- Leads a 60 mm bundle of paint hoses from a robot forearm's side into a tube along its middle.
- Datum: entry centre on the forearm's machined seat; z outward, x toward the wrist.
- Opening in the seat: radius 46 about the origin, running by tangents to 5 mm corners at (88, ±41). M5 threads at (−6, ±52) and (82, ±52).
- Tube: bore 70, end turned to Ø74 over 22 mm. Its axis lies along x at z = −103 and its end at x = 73. It slides in last, from the wrist side.
- Nearest obstacle: a turning shaft, Ø20, along x at y = 60, z = −42.
- Hoses lie in booth air, which can carry explosive solvent vapour. The forearm around them holds clean air at up to 0.11 bar, which must not leak in.
- Hoses are pulled through when changed. Thinner, 5 to 40 °C.
- 300 pieces a year.

A smooth bend, a flange and a socket with an inner groove make awkward cores for a mould, and 300 a year would hardly repay it. Nylon powder printing builds all three in one piece. Printed nylon is slightly porous, so it is tumbled and sealed with epoxy.

The powder is a carbon-filled, dissipative nylon, and the epoxy is dissipative too. Plain nylon and clear epoxy would hold the static charge of rubbing hoses and could spark: some 320 cm² of bore faces the vapour, where 100 cm² is the usual limit for such plastic. The seats under the screw heads are masked from the epoxy, so that the screws earth the elbow: under 1 GΩ from bore to forearm, measured once it is screwed on.

The bore is 70 mm throughout, matching the tube. The bend has a 70 mm middle radius and, at 2.5 mm wall, passes the shaft with 12.5 mm to spare. The mouth is rounded by 5 mm so that it doesn't cut hoses.

The socket is 18 mm deep and holds a 4 mm O-ring, squeezed to 3.2. The tube can slide in blind and still seal, with 1 mm of free length before its end for tolerances. The 4 mm flange follows the opening 11 mm outside it, because the opening must first let the socket through. It has no gasket, so it is bedded in liquid sealant to keep the clean air in the forearm.

CAD program (OpenSCAD, mm):

```openscad
// Hose elbow. The brief's datum lies at (465, -100, -103) here, and its y and z run the other way.

$fn = 144;
eps = 0.01;

FOREARM_RISE = 100;
HOSE_MOUTH = 465;
HOSE_BEND = 70;
HOSE_SEAT = -103;
HOSE_TUBE = 75;
HOSE_START = HOSE_MOUTH + HOSE_BEND;
HOSE_END = 74;
ELBOW_SOCKET = 20;
HOSE_GROOVE = [3.2, 5];  // depth, width
HOSE_RING_AT = 10.5;
HOSE_WINDOW = [  // x, y, radius
    [0, 0, 46],
    [HOSE_BEND + ELBOW_SOCKET - 2, -41, 5],
    [HOSE_BEND + ELBOW_SOCKET - 2, 41, 5]
];
BORE = 70;
HOSE_BOLT_HOLE = 5.5;  // clears M5
HOSE_BOLTS = [for (x = [-6, HOSE_BEND + 12], y = [-52, 52]) [x, y]];

r = HOSE_END / 2 + 0.3;
floor_r = HOSE_END / 2 + HOSE_GROOVE[0];
top = 4;  // flange thickness
deep = HOSE_SEAT + HOSE_BEND;
near = HOSE_RING_AT - HOSE_GROOVE[1] / 2;
far = HOSE_RING_AT + HOSE_GROOVE[1] / 2;
mouth_r = 5;

// The frame of the flange, with z down from the seat
module hose_at() {
    translate([HOSE_MOUTH, -FOREARM_RISE, HOSE_SEAT]) rotate([180, 0, 0]) children();
}

// The frame of the socket, with z along the hose
module socket_at() {
    translate([HOSE_START, -FOREARM_RISE, 0]) rotate([0, 90, 0]) children();
}

// A solid quarter bend, from the flange's tube to the socket
module bend(d) {
    translate([HOSE_START, -FOREARM_RISE, -HOSE_BEND])
        rotate([90, 0, 0])
            rotate([0, 0, 90])
                rotate_extrude(angle = 90)
                    translate([HOSE_BEND, 0]) circle(d = d);
}

// The closed outline round circles, set out by grow
module outline(circles, grow = 0) {
    hull()
        for (c = circles)
            translate([c[0], c[1]]) circle(r = c[2] + grow);
}

module socket_bore() {
    rotate_extrude()
        polygon([
            [0, -eps], [BORE / 2 - eps, -eps], [BORE / 2, 0], [BORE / 2, 2],
            [r, 2], [r, near], [floor_r, near], [floor_r, far], [r, far],
            [r, ELBOW_SOCKET - 4], [r + 2, ELBOW_SOCKET],
            [r + 2 + eps / 2, ELBOW_SOCKET + eps], [0, ELBOW_SOCKET + eps]
        ]);
}

// The bore through the flange, with a rounded mouth
module mouth_bore() {
    rotate_extrude()
        polygon(concat(
            [[0, deep - eps], [BORE / 2 - eps, deep - eps], [BORE / 2, deep]],
            [for (i = [0 : 24]) let (a = 180 - i * 90 / 24)
                [BORE / 2 + mouth_r + mouth_r * cos(a), top - mouth_r + mouth_r * sin(a)]],
            [[BORE / 2 + mouth_r, top + 1], [0, top + 1]]
        ));
}

module elbow() {
    difference() {
        union() {
            bend(HOSE_TUBE);
            socket_at() cylinder(r = floor_r + 3, h = ELBOW_SOCKET);
            hose_at() {
                linear_extrude(height = top) outline(HOSE_WINDOW, 11);
                translate([0, 0, deep]) cylinder(d = HOSE_TUBE, h = top / 2 - deep);
            }
        }
        bend(BORE);
        socket_at() socket_bore();
        hose_at() {
            mouth_bore();
            // The seats round these holes stay bare of epoxy, so that the screw heads earth the elbow
            for (p = HOSE_BOLTS)
                translate([p[0], p[1], -eps]) cylinder(d = HOSE_BOLT_HOLE, h = top + 2 * eps);
        }
    }
}

elbow();
```
